We need a bracket that holds the long side of a robot's removable skirt, and ties floor and deck together beyond the side rail.

Measure from the rail's outer face and the floor plate's top. The floor plate reaches 192 mm out. The deck's underside is 120 mm up and reaches 196 mm; both plates may be slotted. The skirt's inner face stands 276 mm out, and its M4 screw comes in level, 30 mm up. Above 51 mm the cover turns inward to a wall 200 mm out.

The whole cover slides off lengthwise past the bracket, so nothing may rub or hook. Allow 500 N at the screw, downward or inward, from knocks by carts and pallet trucks. Quantity: 600 a year.

Two jobs share one flat plate: a full-height web between floor and deck, and a low toe that reaches under the cover's step to the skirt. I cut it by laser from 8 mm S355 and weld it in, located by a tab at the top and one at the bottom.

The web ends 192 mm out, flush with the floor plate and 8 mm short of the cover's wall. The toe goes on to 275.7 mm, which leaves 0.3 mm for the skirt to slide past and lets the screw close it. Its end spans 17 to 40 mm in height, so it stays 11 mm under the cover's step. The M4 thread, 9 mm deep, goes into this edge at 30 mm, and is tapped after welding so that it ends up where the skirt needs it.

500 N at the toe acts 84 mm beyond the web, where the plate is 40 mm deep: about 20 MPa. Two 60 mm holes in the web save about 0.35 kg.

The model, in build123d:

```python
"""Side stay."""

import math
from typing import NamedTuple
from build123d import *

CLEARANCE = 30
HEAVY_SHEET = 3
SKIRT_W = 854
COVER_PLAY = 0.3
SKIRT_SCREW_Z = 68
STAY_Y = 285
FLOOR_T = 8
PLATE_T = 8
WEB_H = 120
FLOOR_Z = CLEARANCE + FLOOR_T
DECK_X = 344
RAIL_X = 140
LIGHTENING_D = 60
TAB = (20, 6)
TOE = (17, 40)
UP = (0, 0, 1)
RIGHT = (-1, 0, 0)
SIDES = (1, -1)
PITCH = {3: 0.5, 4: 0.7, 5: 0.8, 6: 1, 8: 1.25, 10: 1.5, 12: 1.75, 16: 2}


class Holes(NamedTuple):
    """Like holes from their mouths: drilled, tapped or reamed to a depth, with a 90 degree sink at the mouth."""

    points: list
    along: tuple
    d: float
    depth: float
    kind: str = "drill"
    blind: bool = False
    sink: float = 0

    @property
    def pitch(self):
        return PITCH[self.d]

    @property
    def pilot(self):
        """Diameter and depth of the drill that goes first."""
        if self.kind == "tap":
            return round(self.d - self.pitch, 2), self.depth + self.blind * math.ceil(3 * self.pitch)
        if self.kind == "ream":
            return self.d - 0.3, self.depth + self.blind
        return self.d, self.depth


def upright(origin, along):
    """The place of a plate that stands on edge: its x runs along, its y up."""
    return Plane(origin, x_dir=along, z_dir=Vector(along).cross(Vector(UP))).location


def outline(points):
    """A polygon; a third number rounds that corner."""
    with BuildSketch() as sketch:
        with BuildLine():
            Polyline(*[p[:2] for p in points], close=True)
        make_face()
        for x, y, r in (p for p in points if len(p) == 3 and p[2]):
            fillet(sketch.vertices().sort_by_distance((x, y, 0))[0], r)
    face = sketch.sketch.face()
    return face if face.normal_at().Z > 0 else -face


def profile(points):
    """The half section (radius, z) of a turned piece."""
    return Plane.XZ * outline(points)


def hole_cutter(row):
    r, (pilot, deep) = row.d / 2, row.pilot
    mouth = [(row.sink / 2, 0), (r, row.sink / 2 - r)] if row.sink else [(r, 0)]
    step = [(pilot / 2, row.depth), (pilot / 2, deep)] if deep > row.depth else []
    end = (0, deep + 0.3 * pilot) if row.blind else (0, row.depth)
    with BuildPart() as part:
        revolve(profile([(0, 0), *mouth, (r, row.depth), *step, end]), Axis.Z)
    return part.part


def drill(rows):
    """Cuts the rows of holes from the piece that is being built."""
    for row in rows:
        cutter = hole_cutter(row)
        with Locations(*[Plane(p, z_dir=row.along) for p in row.points]):
            add(cutter, mode=Mode.SUBTRACT)


STAY_X = RAIL_X + PLATE_T
STAY_L, STAY_TOE = DECK_X - STAY_X - 4, SKIRT_W / 2 - HEAVY_SHEET - COVER_PLAY - STAY_X


class Webs(NamedTuple):
    """The places of like plates that stand on edge in the weldment, and where their tabs lie along the lower and the upper edge."""

    places: list
    below: tuple = ()
    above: tuple = ()
    t: float = PLATE_T
    height: float = WEB_H


def outward(x, ys, z=FLOOR_Z):
    return [upright((side * x, y, z), (side, 0, 0)) for side in SIDES for y in ys]


STAYS = Webs(outward(STAY_X, [STAY_Y]), [STAY_L / 2], [STAY_L / 2])


def on_edge(points, t, windows=(), tabs=(), holes=()):
    """A plate that stands on edge."""
    with BuildPart() as part:
        with BuildSketch():
            add(outline(points))
            for x in windows:
                with Locations((x, WEB_H / 2)):
                    Circle(LIGHTENING_D / 2, mode=Mode.SUBTRACT)
            for at in tabs:
                with Locations(at):
                    Rectangle(TAB[0], 2 * TAB[1])
        extrude(amount=t / 2, both=True)
        drill(holes)
    return part.part


def edge_thread(x, y):
    return Holes([(x, y, 0)], RIGHT, 4, 9, "tap", blind=True)


STAY_HOLES = [edge_thread(STAY_TOE, SKIRT_SCREW_Z - FLOOR_Z)]
holes = STAY_HOLES
webs = STAYS
points = [(0, 0), (STAY_L, 0), (STAY_TOE, TOE[0]), (STAY_TOE, TOE[1]), (STAY_L, TOE[1], 8), (STAY_L, WEB_H), (0, WEB_H)]
windows = (STAY_L / 4, 3 * STAY_L / 4)
holes = holes

result = on_edge(points, webs.t, windows, [(x, 0) for x in webs.below] + [(x, webs.height) for x in webs.above], holes)
```
